- Two of these, face to face, tie a pair of drone landing legs together. One shape must serve both sides.
- Datum: midway between the legs, in the plane of their axes.
- Legs: parallel 18 mm tubes at x = ±55 mm. They may not be drilled here, and the brace must not slip along them.
- M3 bolts at x = ±39 mm.
- Some braces also carry a radar bracket on these bolts; its feet rest 7.5 mm from the datum plane.
- The radar weighs 0.4 kg. In a hard landing at three times its weight it loads two braces with 12 N.
- Crop chemicals, mud and vibration.
- 64,000 a year.

Since the legs may not be drilled, the brace holds by friction. Each half stops 0.25 mm short of the middle plane, so the two M3 bolts draw a 0.5 mm gap shut and press the 18 mm seats onto the tubes. The bolts sit 16 mm inboard of the legs' axes, close to where the grip is needed.

The half is symmetrical about both axes, so one mould makes both sides. It is moulded in glass-filled nylon and parted at the joint face. The seats and pockets open that way; the bolt holes widen outward by 1° a side, so their core pins stand in the mould half that forms the bosses.

The bar is 16 mm wide and 5 mm thick. Three pockets, 3 mm deep, core it from the joint face and leave a 2 mm floor with ribs between. Solid plastic would sink and weigh more. The collars round the legs are 2.75 mm thick. Bosses 9 mm across rise to 7.5 mm and give bolt heads, nuts or the radar bracket a flat seat.

The model, in OpenSCAD:

```openscad
// Brace half.

$fn = 96;

LEG_D = 18;
DRAFT = 1.5;
M3_CLEAR = 3.4;
SPLIT = 0.25;  // half the gap that a clamp's bolts draw shut
LEG_X = 55;
BRACE_BOLT = 39;
BRACE_H = 7.5;

wide = 8;
band = 2.75;
cored = 3;
eps = 0.01;

// A block with corners of radius r, narrowing upwards by its draft;
// x and y are half its size at z = 0, and it can reach below that.
module pad(x, y, height, draft, r, below = 0) {
    hull()
        for (i = [-1, 1], j = [-1, 1])
            translate([i * (x - r), j * (y - r), -below])
                cylinder(r1 = r + below * tan(draft), r2 = r - height * tan(draft), h = height + below);
}

// A round boss, d across at its root, narrowing by its draft.
module peg(d, length, draft = 0) {
    cylinder(r1 = d / 2, r2 = d / 2 - length * tan(draft), h = length);
}

// A round bar along y, centred on each leg.
module legs(d) {
    for (x = [-LEG_X, LEG_X])
        translate([x, -15, 0])
            rotate([-90, 0, 0])
                peg(d, 30);
}

// The drafted block that trims the clamps to their width and to the split.
module envelope() {
    x = 80;
    y = wide + 2;
    height = 15;
    inset = height * tan(2);
    translate([0, 0, SPLIT])
        linear_extrude(height = height, scale = [(x - inset) / x, (y - inset) / y])
            square([2 * x, 2 * y], center = true);
}

difference() {
    union() {
        intersection() {
            legs(LEG_D + 2 * band);
            envelope();
        }
        difference() {
            translate([0, 0, SPLIT])
                pad(LEG_X, wide, 5, DRAFT, 4);
            for (x = [-22, 0, 22])  // cored between ribs
                translate([x, 0, SPLIT])
                    pad(10, wide - band, cored, 3, 1.5, below = eps);
        }
        for (x = [-BRACE_BOLT, BRACE_BOLT])
            translate([x, 0, SPLIT])
                peg(9, BRACE_H - SPLIT, 2);
    }
    for (x = [-BRACE_BOLT, BRACE_BOLT])
        translate([x, 0, 0])
            peg(M3_CLEAR, BRACE_H + eps, -1);
    legs(LEG_D);
}
```
